- Stops a strapped-down battery from sliding on top of a drone.
- Datum: centre of the battery's place on the plate; y along the battery.
- Battery: 34 x 103 mm underneath, 180 g, in smooth plastic wrap.
- Plate: flat phenolic laminate. Two strap slots run along y, from -20 to 20; their inner edges are at x = ±15.5 and must stay open.
- A strap over the battery presses it down with at least 10 N.
- In a bad landing the battery pushes sideways with 2.3 N.
- Batteries are changed after every flight, on dry and dusty fields.
- 1,000 pads a year.

Plastic wrap on bare laminate has a friction of about 0.2, so the strap's 10 N and the battery's weight of 1.8 N would hold 2.4 N, hardly more than the 2.3 N push. Rubber at about 0.5 holds 5.9 N. It is cut from self-adhesive sheet, so that it stays on the plate when the battery comes off.

The strap slots settle the width: 30 mm leaves 0.5 mm to each slot's inner edge. The length of 90 mm supports most of the battery and stops 6.5 mm short of each end. That way the pad's ends lie under the battery, where a hand changing it won't catch them. Corners of 2 mm radius also resist peeling.

Grip depends on the surface and not on the thickness, so 1 mm is enough, and it adds little mass and height. Dust will lower the friction, so the pad needs wiping now and then.

CAD program (CadQuery, mm):

```python
"""Battery pad."""

import cadquery as cq

BATTERY_PAD = (30, 90, 1)
PAD_R = 2

result = (
    cq.Workplane("XY")
    .box(*BATTERY_PAD, centered=(True, True, False))
    .edges("|Z")
    .fillet(PAD_R)
)
```
